This lid closes a quadcopter's electronics case and takes plug-in accessories, pushed on and pulled off with 15 N. Heights are from the case's underside, at its centre. The tray below is an octagon 48.4 mm across flats with 1.1 mm walls, ending at 3.5. The board's top is at 2.1, and four 1.4 mm screws rise through it to 5.2 on a 20 mm square.

Accessories need a recess 24.4 by 11 mm, 2.5 deep, with a 1.4 mm nib in each end. In it stand two 4.8 mm studs at x ±6.5, 2.1 high, and a triangular key of 5.4 mm sides between them. Their sockets, 2.4 by 8.6 mm, stand at x ±19.1 with tops at 6.4. Motor plugs, 5.5 mm wide with their tops at 5.4, enter the diagonal faces; the tray has the lower half of each opening, 7.5 mm wide at the seam. A light sits at (3.3, 13.5), and a pressure sensor under 3 mm foam at (-2.5, 13.5) needs outside air. 3,000 a year, moulds opening straight.

The socket tops at 6.4 set the height: I put the top face at 6.8, so they lie just below it. The recess floor is then at 4.3 and, being 1 mm thick, leaves 1.2 mm above the board for low components.

It is moulded in ABS with walls of 1.1 mm and a 1 mm top. Studs and key are hollow. The socket windows have 45-degree edges that lead the accessory's pins in. The upper half of each plug opening is cut into the rim, so no side piece is needed in the mould.

Four bosses reach down to the board and clamp it. Their 1.1 mm pilots give the screws about 3 mm of thread, and a 15 N pull in the middle is under 4 N a screw. Eight small ribs reach 1 mm below the seam and centre the lid in the tray. One 1.1 mm hole shows the light and vents the case for the sensor, and a small pip presses the foam down over it.

The part in build123d (millimetres):

```python
"""Module lid."""

import math
from build123d import *

LEAD_IN = 0.3
DIAGONALS = (45, 135, 225, 315)
MODULE_AF, MODULE_HIGH, SEAM_Z = 48.4, 6.8, 3.5
WALL, SKIN = 1.1, 1
EDGE, ROOT_R = 0.5, 0.25
DRAFT = 1
RECESS = (24.4, 11, 2.5)
RECESS_NIB = (5, 2, 1.4)  # foot, tip, height
STUD_X, STUD_D, STUD_BORE, STUD_HIGH = 6.5, 4.8, 3, 2.1
KEY_SIDE, KEY_HOLE_SIDE = 5.4, 2.4
HEADER_X, HEADER_WINDOW = 19.1, (2.8, 9)
LIGHT_AT, LIGHT_D = (3.3, 13.5), 1.1
PORT_WIDE, PORT_HIGH, PORT_BULGE = 5.7, 3.5, 0.9  # the round ends let tweezers in beside the plug
BOARD_Z = 1.3
BOARD_T = 0.8
BOARD_TOP = BOARD_Z + BOARD_T
SCREW_PITCH = 20
SCREW_D = 1.4
SCREW_PILOT = 1.1
BOSS_D = 3.2
GUIDE_PITCH, GUIDE = 13, (1.1, 1.1, 1)  # ribs that centre the lid: wide, proud, below the seam
BAROMETER_AT = (-2.5, 13.5)
FOAM_PIP = (2.5, 0.6)  # across, proud: with the barometer it squeezes the foam by 28%
ON_FLOOR = (Align.CENTER, Align.CENTER, Align.MIN)
HANGING = (Align.CENTER, Align.CENTER, Align.MAX)


def polar(radius, degrees):
    return radius * math.cos(math.radians(degrees)), radius * math.sin(math.radians(degrees))


def octagon(across):
    return [polar(across / 2 / math.cos(math.pi / 8), 22.5 + 45 * k) for k in range(8)]


def ports():
    """The four openings for the motor plugs, half in the lid and half in the base."""
    half = PORT_WIDE / 2
    with BuildSketch() as port:
        with BuildLine():
            TangentArc((half + PORT_BULGE, SEAM_Z), (half, BOARD_TOP + PORT_HIGH), tangent=(0, 1))
            TangentArc((half + PORT_BULGE, SEAM_Z), (half, BOARD_TOP), tangent=(0, -1))
            Polyline((half, BOARD_TOP), (0, BOARD_TOP), (0, BOARD_TOP + PORT_HIGH), (half, BOARD_TOP + PORT_HIGH))
        make_face()
        mirror(about=Plane.YZ)
    with BuildPart() as openings:
        with BuildSketch(*[Plane.YZ.rotated((0, 0, angle)).offset(MODULE_AF / 2 - WALL / 2) for angle in DIAGONALS]):
            add(port.sketch)
        extrude(amount=WALL, both=True)
    return openings.part


def recess_outline(wall=0):
    """The lid's recess with a nib in each end, grown by wall."""
    x, y, shift = RECESS[0] / 2 + wall, RECESS[1] / 2 + wall, 0.4 * wall
    foot, tip = RECESS_NIB[0] / 2 - shift, RECESS_NIB[1] / 2 - shift
    end = [(x, -y), (x, -foot), (x - RECESS_NIB[2], -tip), (x - RECESS_NIB[2], tip), (x, foot), (x, y)]
    return end + [(-a, -b) for a, b in end]


ceiling, floor = MODULE_HIGH - SKIN, MODULE_HIGH - RECESS[2]
inner = MODULE_AF / 2 - WALL
openings = ports()
with BuildPart() as lid:
    with BuildSketch(Plane.XY.offset(SEAM_Z)):
        Polygon(*octagon(MODULE_AF), align=None)
    extrude(amount=MODULE_HIGH - SEAM_Z, taper=DRAFT)
    fillet(lid.edges().group_by(Axis.Z)[-1], EDGE)
    with BuildSketch(Plane.XY.offset(SEAM_Z)):
        Polygon(*octagon(2 * inner), align=None)
    extrude(amount=ceiling - SEAM_Z, taper=DRAFT, mode=Mode.SUBTRACT)
    # Recess that keys a stacked accessory
    with BuildSketch(Plane.XY.offset(ceiling)):
        Polygon(*recess_outline(SKIN), align=None)
    extrude(amount=floor - SKIN - ceiling, taper=DRAFT)
    fillet(lid.edges().filter_by_position(Axis.Z, ceiling - 0.01, ceiling + 0.01), ROOT_R)
    with BuildSketch(Plane.XY.offset(MODULE_HIGH)):
        Polygon(*recess_outline(), align=None)
    extrude(amount=-RECESS[2], taper=DRAFT, mode=Mode.SUBTRACT)
    fillet(lid.edges().filter_by_position(Axis.Z, floor - 0.01, floor + 0.01), ROOT_R)
    with BuildSketch(Plane.XY.offset(floor)):
        with GridLocations(2 * STUD_X, 0, 2, 1):
            Circle(STUD_D / 2)
            Circle(STUD_BORE / 2, mode=Mode.SUBTRACT)
        with Locations((0, -KEY_SIDE / 8)):
            RegularPolygon(KEY_SIDE / math.sqrt(3), 3, rotation=90)
            RegularPolygon(KEY_HOLE_SIDE / math.sqrt(3), 3, rotation=90, mode=Mode.SUBTRACT)
    extrude(amount=STUD_HIGH)
    chamfer(lid.edges().filter_by_position(Axis.Z, floor + STUD_HIGH - 0.01, floor + STUD_HIGH + 0.01), 0.15)
    # Windows for the accessory sockets, and the status light's hole, which also vents the barometer
    with BuildSketch(Plane.XY.offset(MODULE_HIGH)):
        with GridLocations(2 * HEADER_X, 0, 2, 1):
            Rectangle(*HEADER_WINDOW)
        with Locations(LIGHT_AT):
            Circle(LIGHT_D / 2)
    extrude(amount=-SKIN, mode=Mode.SUBTRACT)
    with BuildSketch(Plane.XY.offset(MODULE_HIGH)):
        with GridLocations(2 * HEADER_X, 0, 2, 1):
            Rectangle(HEADER_WINDOW[0] + 2 * EDGE, HEADER_WINDOW[1] + 2 * EDGE)
    extrude(amount=-EDGE, taper=45, mode=Mode.SUBTRACT)
    add(openings, mode=Mode.SUBTRACT)
    # Screw bosses that press the board down
    with BuildSketch(Plane.XY.offset(ceiling)):
        with GridLocations(SCREW_PITCH, SCREW_PITCH, 2, 2):
            Circle(BOSS_D / 2)
    extrude(amount=BOARD_TOP - ceiling, taper=DRAFT)
    fillet(lid.edges(Select.LAST).filter_by(GeomType.CIRCLE).group_by(Axis.Z)[-1], ROOT_R)
    with Locations((0, 0, BOARD_TOP)):
        with GridLocations(SCREW_PITCH, SCREW_PITCH, 2, 2):
            Cylinder(SCREW_PILOT / 2, ceiling - BOARD_TOP, align=ON_FLOOR, mode=Mode.SUBTRACT)
            Cone(SCREW_D / 2 + 0.1, SCREW_PILOT / 2, LEAD_IN, align=ON_FLOOR, mode=Mode.SUBTRACT)
    with Locations((*BAROMETER_AT, ceiling)):
        Cone(FOAM_PIP[0] / 2 - LEAD_IN, FOAM_PIP[0] / 2, FOAM_PIP[1], align=HANGING)
    # Ribs that centre the lid in the base
    with BuildSketch(Plane.XY.offset(ceiling)):
        with PolarLocations(inner - 0.1 - GUIDE[1] / 2, 4):
            with GridLocations(0, GUIDE_PITCH, 1, 2):
                Rectangle(GUIDE[1], GUIDE[0])
    extrude(amount=SEAM_Z - GUIDE[2] - ceiling, taper=DRAFT / 2)
    with BuildSketch(Plane.XY.offset(ceiling)):
        with PolarLocations(inner, 4):
            with GridLocations(0, GUIDE_PITCH, 1, 2):
                Rectangle(GUIDE[1], GUIDE[0])
    extrude(amount=SEAM_Z - ceiling, taper=DRAFT / 2)

result = lid.part
```
